This part closes the plain end of a hydraulic oil tank; drain, level eye and cleaning opening are all at the other end. The tank's body is a U-shaped trough of 3 mm mild steel, 424 mm wide inside and 307 mm from its floor to the underside of the lid, with 3 mm inside radii along the floor. Oil may stand up to the lid, the joint must stay tight for the life of the machine, and the yearly need is 120.

A flat plate is enough, since nothing passes through this end. It is laser-cut from S235, the trough's own steel, so the two weld without trouble and are painted together.

Its outline fills the trough: 307 x 424 mm. The corners are rounded to 3 mm to sit in the trough's bends. All four are alike, so the plate cannot be put in the wrong way round, and the weld fills the small gaps under the lid.

Oil 307 mm deep presses with 870 x 9.81 x 0.307 = 2.6 kPa at the floor. Taken over the whole plate as a strip spanning 307 mm, that gives about 21 MPa in 3 mm sheet. Thinner sheet would carry the oil too, but 3 mm matches the trough's wall at the weld.

CAD program (OpenSCAD, mm):

```openscad
// Left tank end.

$fn = 96;

TANK = [600, 430, 310];
TANK_WALL = 3;

// A plate that stands on z = 0.
module slab(length, width, t, r = 5) {
    linear_extrude(t)
        offset(r)
            square([length - 2 * r, width - 2 * r], center = true);
}

module tank_end() {
    slab(TANK[2] - TANK_WALL, TANK[1] - 2 * TANK_WALL, TANK_WALL, TANK_WALL);
}

tank_end();
```
